A gas balancer swings on a pin at each end. This part shuts the open side of its eye.

- Datum: the eye's face, 120 mm across, with six M5 threads on a 102 mm circle.
- Behind it is an 80 mm bore. A roller bearing, 50 x 80 x 40, lies in it with its near face 18 mm below the datum. The part must keep the outer ring from creeping out.
- The inner ring, up to 60 mm across, the pin's end and its circlip swing against the eye. The pin ends 10 mm below the datum.
- A fixed plate passes 16 mm above the datum.
- The balancer's 24 kN goes through the bearing, not through this part.
- Grease inside, weld spatter outside.
- 800 a year.

The cap carries no balancer force; it closes the eye and stops the outer ring. Aluminium 6061 is enough, and the shape is round, so it is turned in two chuckings and drilled.

A spigot of 79.9 mm enters the bore and reaches 18 mm down to the bearing. It is hollowed to 72 mm, so it touches only the outer ring and clears the inner one by 6 mm all round. The hollow ends 4 mm below the datum, 6 mm from the pin's end.

The rim is 124 mm across and 6 mm thick, with six 5.5 mm holes. The middle is raised by another 6 mm over 90 mm, which leaves the M5 heads room beside it and stands 1 mm above them. The cap ends 12 mm above the eye's face, 4 mm short of the passing plate.

The part in CadQuery (millimetres):

```python
"""Pivot cap. z = 0 is the middle of the eye; the eye's face, the datum, lies at z = 38, and z points out of the eye."""

import cadquery as cq

LEAD = 1
CLEARANCE = {3: 3.4, 4: 4.5, 5: 5.5, 6: 6.6, 8: 9, 10: 11, 12: 13.5, 16: 17.5}
EYE_D = 120
EYE_WIDTH = 76
CAP_CROWN = (90, 6)  # the raised middle of a pivot cap: diameter, height
PIVOT_BEARING = (50, 80, 40)
CAP_SCREWS = (5, 6, 102, 6)  # thread, grip, pitch circle diameter, number

screw_d, grip, pitch_circle, screw_count = CAP_SCREWS
face, rim = EYE_WIDTH / 2, EYE_WIDTH / 2 + grip

# flange
cap = (
    cq.Workplane("XY", origin=(0, 0, face))
    .circle((EYE_D + 4) / 2)
    .extrude(grip)
    .edges("%CIRCLE")
    .chamfer(LEAD)
)

# crown
cap = (
    cap.faces(">Z")
    .workplane(origin=(0, 0, rim))
    .circle(CAP_CROWN[0] / 2)
    .extrude(CAP_CROWN[1])
    .faces(">Z")
    .edges()
    .chamfer(LEAD)
)

# spigot into the bearing's bore, hollow to 4 short of the face
cap = (
    cap.faces("<Z")
    .workplane(origin=(0, 0, face))
    .circle((PIVOT_BEARING[1] - 0.1) / 2)
    .extrude(face - PIVOT_BEARING[2] / 2)
    .faces("<Z")
    .edges()
    .chamfer(LEAD)
)
cap = cap.cut(cq.Workplane("XY").circle(72 / 2).extrude(face - 4))

# screw holes
cap = (
    cap.copyWorkplane(cq.Workplane("XY", origin=(0, 0, rim)))
    .polarArray(pitch_circle / 2, 0, 360, screw_count)
    .hole(CLEARANCE[screw_d])
)

result = cap
```
